The cap closes the rotor end of a balancing machine's spindle housing. It holds the fixed bearing endwise and carries the shaft seal. Depths count inward from the housing's end face.

- **Housing:** a recess 129 in diameter and 10 deep, then a bore of 90. Four M6 threads lie on a 110 circle in the recess floor.
- **Bearing:** 6210, greased, with its outer face 18 deep. Only the outer ring may be touched; its side face runs from 78 to 90 in diameter.
- **Seal:** 60 x 80 x 8, pressed in, on a spindle 60 in diameter at up to 1500 rpm.
- **Dial:** turns 2 mm in front of the housing's end face, so nothing may stand proud.
- **Thrust:** the jointed shaft's slide, a hexagon of 24 across flats, can stick under torque and pull toward the rotor. It bears near its corners, 6.9 mm from the middle of each flat, so the pull is 0.15 x 60 N m / 0.0069 m = 1300 N.

Metal dust must stay out. Quantity: 40 a year.

Three things meet in 18 mm of depth: bearing stop, seal seat and a flush front. A turned ring of C45 holds them all, and lets the seal's seat be cut true to the spigot.

- **Flange:** 128 in diameter and 10 thick, so it fills the recess and ends level with the housing.
- **Spigot:** 8 long, which is 18 - 10, so it reaches the bearing. Its end face runs from 82 to 89 in diameter and bears on the outer ring alone. In the 90 bore it has 0.15 of play, enough to slide in while centring the seal.
- **Seal pocket:** 80 in diameter and 8 deep, entered from the bearing side. A lip 3 thick in front keeps the seal from walking out and covers it from dust. Its bore of 62 clears the spindle by 1 all round.
- **Screws:** four M6, sunk 6.5, so their 6 mm heads stay below the face and clear of the dial. Each takes 1300 / 4 = 325 N of thrust.

The part in CadQuery (millimetres):

```python
"""Front cap: z = 0 is the flange's back, on the recess floor, and z rises toward the rotor; the housing's end face lies at z = 10."""

import cadquery as cq

HEAD_L = 490
SPINDLE_FLANGE_T = 14
HOUSING_CORE_D = 82
HOUSING_NOSE_X = HEAD_L + SPINDLE_FLANGE_T
MAIN_OD = 90
MAIN_W = 20
FRONT_BEARING_X = 466
CAP_D, CAP_T, CAP_PCD = 128, 10, 110
FRONT_SEAL = (60, 80, 8)
CLEAR = {3: 3.4, 4: 4.5, 5: 5.5, 6: 6.6, 8: 9, 10: 11, 12: 13.5, 16: 17.5}
COUNTERBORE = {4: 8, 5: 10, 6: 11, 8: 15}
CAP_FIT = 0.15


def turned(corners):
    """A body of revolution about z through corners (diameter, z)."""
    return (
        cq.Workplane("XZ")
        .polyline([(d / 2, z) for d, z in corners])
        .close()
        .revolve(360, (0, 0, 0), (0, 1, 0))
    )


seal = FRONT_SEAL
spigot = HOUSING_NOSE_X - CAP_T - FRONT_BEARING_X - MAIN_W

bore, outside, width = seal
cap = turned([
    (bore + 3, CAP_T), (CAP_D - 2, CAP_T), (CAP_D, CAP_T - 1), (CAP_D, 1), (CAP_D - 2, 0),
    (MAIN_OD - CAP_FIT, 0), (MAIN_OD - CAP_FIT, 1 - spigot), (MAIN_OD - 1, -spigot),
    (HOUSING_CORE_D, -spigot), (HOUSING_CORE_D, -2.5), (outside + 1, -2), (outside, -1),
    (outside, width - 1), (bore + 2, width - 1), (bore + 2, CAP_T - 0.5),
])
cap = (
    cap.faces(">Z")
    .workplane(origin=(0, 0, CAP_T))
    .polarArray(CAP_PCD / 2, 45, 360, 4)
    .cboreHole(CLEAR[6], COUNTERBORE[6], 6 + 0.5)
)

result = cap
```
